A cast connector box under a palletizing robot is closed by a 3 mm steel panel with the sockets for power and signals. Between the two, cement dust must be kept out.

- Rim of the box: 150 × 330 mm outside, corner radius 28 mm, 14 mm wide all round, milled flat. The panel has the same outline.
- Ten M5 screws join panel and box. From the rim's centre, eight are at ±68 mm across and ±44 or ±132 mm along. Two are at 0 across and ±158 mm along.
- The seal may not reach into the opening, where sockets and cables pass.
- Grease from the machine above can drip on it.
- It stays in place while the panel is lifted on, and survives being opened for service.
- Volume: 200 a year.

A flat ring of NBR sheet suits a milled rim, and NBR bears grease. It follows the rim: 150 × 330 mm outside, with an opening of 126 × 306 mm and corners of 16 mm radius in it. The band is thus 12 mm wide everywhere and, until it is tightened, ends 2 mm short of the box's opening.

The sheet is 2 mm thick. Tightened to 1.6 mm it is squeezed by a fifth, enough to follow a 3 mm panel that gives a little between its screws. Those are at most 88 mm apart along the sides.

The ring ends 2 mm short of the box's opening because rubber keeps its volume. At 1.6 mm a band as wide as the rim would grow to 14 × 2 / 1.6 = 17.5 mm and reach about 1.75 mm into the opening. The 12 mm band grows to 15 mm, which is 1.5 mm on either side, and stays 0.5 mm clear.

The ten holes are 5.5 mm and lie in the middle of the rim, with about 4 mm of rubber on their outer side and 2.25 mm toward the opening. The screws pass through them, so they also hold the ring in place while the panel goes on.

At 200 a year the ring is cut by laser. A steel-rule die would have to be paid for and stored, and would save only seconds a piece.

The model, in build123d:

```python
"""Panel gasket. X runs across and Y along. The origin is the middle of one long edge, so the rim's centre is at X 75, Y 0."""

import math
from types import SimpleNamespace as Sizes
from build123d import *

def polar(radius, angle, about=(0, 0)):
    return (about[0] + radius * math.cos(math.radians(angle)), about[1] + radius * math.sin(math.radians(angle)))


def corners(x, y):
    return [(x, y), (-x, y), (-x, -y), (x, -y)]


CLEAR = {3: 3.4, 4: 4.5, 5: 5.5, 6: 6.6, 8: 9, 10: 11, 12: 13.5, 16: 17.5, 20: 22}
BOX = Sizes(x=370, wide=330, high=150, deep=225, corner=28, wall=6, rim=14, rim_t=18, hang=3, ear_t=12, t=3.04, grommet=178, hatch=(118, 98))
GASKET_T = 2
SWELL_ROOM = 2  # from the box's opening back to the ring's: squeezed to 1.6, the band swells by 1.5 on either side
UP = (Align.CENTER, Align.CENTER, Align.MIN)


def outline(circles, inset=0):
    """The face inside a band laid anticlockwise round circles (x, y, radius)."""
    circles = [(x, y, r - inset) for x, y, r in circles]
    pairs = list(zip(circles, circles[1:] + circles[:1]))
    normals = [math.degrees(math.atan2(b[1] - a[1], b[0] - a[0]) - math.acos((a[2] - b[2]) / math.dist(a[:2], b[:2]))) for a, b in pairs]
    edges = []
    for k, (a, b) in enumerate(pairs):
        start, end = normals[k - 1], normals[k]
        turn = (end - start) % 360 if a[2] > 0 else -((start - end) % 360)
        edges.append(Edge.make_three_point_arc(*(polar(a[2], start + turn * f, a) for f in (0, 0.5, 1))))
        edges.append(Edge.make_line(polar(a[2], end, a), polar(b[2], end, b)))
    face = Face(Wire(edges))
    return face if face.normal_at().Z > 0 else -face


def holes(spots, d, z0, z1, plane=Plane.XY):
    """Round holes at spots, from z0 to z1 along the plane's normal."""
    with Locations(plane), Locations(*[(x, y, min(z0, z1)) for x, y in spots]):
        Cylinder(d / 2, abs(z1 - z0), align=UP, mode=Mode.SUBTRACT)


BOX_SIDE = [(BOX.high / 2 + x, y, BOX.corner) for x, y in corners(BOX.high / 2 - BOX.corner, BOX.wide / 2 - BOX.corner)]
PANEL_SCREWS = [(x, y) for x in (BOX.rim / 2, BOX.high - BOX.rim / 2) for y in (-132, -44, 44, 132)] + [(BOX.high / 2, way * (BOX.wide - BOX.rim) / 2) for way in (-1, 1)]
side = BOX_SIDE
screws = PANEL_SCREWS
t = GASKET_T
opening = [(x, y, r - BOX.rim + SWELL_ROOM) for x, y, r in BOX_SIDE]

with BuildPart() as lid:
    extrude(outline(side), t)
    holes(screws, CLEAR[5], 0, t)
    if opening:
        extrude(outline(opening), t, mode=Mode.SUBTRACT)

result = lid.part
```
